Each joint of a small robot arm is driven by a hobby servo through one gear pair. This is the small gear on the servo's output.

Heights are from the underside of the servo's ears.

- Output: 21-tooth spline, 4.8 mm over the teeth and 4.3 mm at the roots, ending at 13.8. An M2 thread runs 4 mm down its centre.
- The servo's fixed collar, 11.6 mm across, ends at 10.8.
- Screw supplied: M2 x 5 pan head, head 4 mm across and 1.6 mm high.
- Mating gears: 32 teeth, module 0.8, 20 degrees, at 19.2 mm centres. Their teeth start at 11.1 or 11.9 and end between 16.6 and 17.9, depending on the joint.
- Backlash: 0.15 mm.
- Torque: 0.18 N m at stall, in both directions.
- The owner fits it by hand.
- 900 a year, from a shop with 0.4 mm printer nozzles and a hand press.

Centres of 19.2 mm at module 0.8 make 48 teeth in all, so 16 are left for this gear. It is 6 mm tall and starts 0.3 mm above the servo's collar.

Stall torque puts 0.177 N m / 6.4 mm = 28 N on a tooth. On the narrowest mesh, 5.2 mm, that is about 23 MPa at the root, half of what PLA takes. The gear is printed solid in 0.1 mm layers.

The spline's teeth are only 0.7 mm apart, finer than the nozzle can draw. The bore is printed and then cut to size by pressing in a steel copy of the spline. Past its lead-in it grips over about 2.2 mm, and 3 mm of plastic remains between it and the tooth roots.

A 2.1 mm floor closes the bore. The screw clamps this floor onto the end of the spline, with 2.9 mm of thread engaged. Its head sits in a counterbore 4.6 mm wide and 1.2 mm deep, wide enough for the 4 mm head even if the hole prints small.

The model, in build123d:

```python
"""Pinion. z = 0 is its underside, 11.1 mm above the underside of the servo's ears."""

import math
from build123d import *

MODULE, PRESSURE_ANGLE, BACKLASH = 0.8, 20, 0.15
PINION_TEETH = 16
GEAR_T = 6
LEAD_IN = 0.4
SPLINE_D, SPLINE_ROOT_D, SPLINE_TEETH, SPLINE_TOP = 4.8, 4.3, 21, 13.8  # 21-tooth micro servo spline
PINION_Z = 11.1  # its underside over the servo's ears
HORN_SEAT = 1.2  # the bore is broached to all 21 teeth of the spline, size for size; the horn screw clamps its floor on the spline's end
HORN_CLEAR, HORN_HEAD_ROOM = 2.4, 4.6  # the counterbore prints up to 0.2 small, and still clears the head wherever the shank sits
UP = (Align.CENTER, Align.CENTER, Align.MIN)


def polar(radius, degrees, centre=(0, 0)):
    return centre[0] + radius * math.cos(math.radians(degrees)), centre[1] + radius * math.sin(math.radians(degrees))


def root_radius(teeth):
    return MODULE * (teeth / 2 - 1.25)


def half_tooth(teeth, radius):
    """Half the angle that an involute tooth takes up at this radius, in degrees."""
    alpha, pitch_r = math.radians(PRESSURE_ANGLE), MODULE * teeth / 2
    roll = math.acos(min(1, pitch_r * math.cos(alpha) / radius))
    return math.degrees((math.pi * MODULE - BACKLASH) / 4 / pitch_r + math.tan(alpha) - alpha - math.tan(roll) + roll)


def gear_face(teeth, first, count):
    """A toothed wheel, or the sector that carries count teeth from the angle first on."""
    pitch_r, root_r = MODULE * teeth / 2, root_radius(teeth)
    radii = (root_r, pitch_r * math.cos(math.radians(PRESSURE_ANGLE)), pitch_r, pitch_r + MODULE)
    with BuildSketch(mode=Mode.PRIVATE) as gear:
        with BuildLine():
            flanks = [[polar(r, first + k * 360 / teeth + side * half_tooth(teeth, r)) for r in radii] for k in range(count) for side in (-1, 1)]
            for flank in flanks:
                Line(*flank[:2])
                ThreePointArc(*flank[1:])
            for rising, falling in zip(flanks[::2], flanks[1::2]):
                Line(rising[-1], falling[-1])
            for falling, rising in zip(flanks[1::2], flanks[2::2] + flanks[:1] * (count == teeth)):
                RadiusArc(falling[0], rising[0], -root_r)
            if count < teeth:
                Line(flanks[-1][0], flanks[0][0])
        make_face()
    return gear.sketch


def spline_outline():
    """The corners of the servo's serration."""
    step = 360 / SPLINE_TEETH
    corners = ((SPLINE_ROOT_D, -0.4), (SPLINE_D, -0.1), (SPLINE_D, 0.1), (SPLINE_ROOT_D, 0.4))
    return [polar(d / 2, (k + share) * step) for k in range(SPLINE_TEETH) for d, share in corners]


with BuildPart() as pinion:
    with BuildSketch():
        add(gear_face(PINION_TEETH, 0, PINION_TEETH))
    extrude(amount=GEAR_T)
    with BuildSketch():
        Polygon(*spline_outline(), align=None)
    extrude(amount=SPLINE_TOP - PINION_Z, mode=Mode.SUBTRACT)
    Cone(SPLINE_D / 2 + LEAD_IN / 2, SPLINE_D / 2 - LEAD_IN, LEAD_IN * 1.5, align=UP, mode=Mode.SUBTRACT)
    with Locations((0, 0, GEAR_T)):
        CounterBoreHole(HORN_CLEAR / 2, HORN_HEAD_ROOM / 2, HORN_SEAT)

result = pinion.part
```
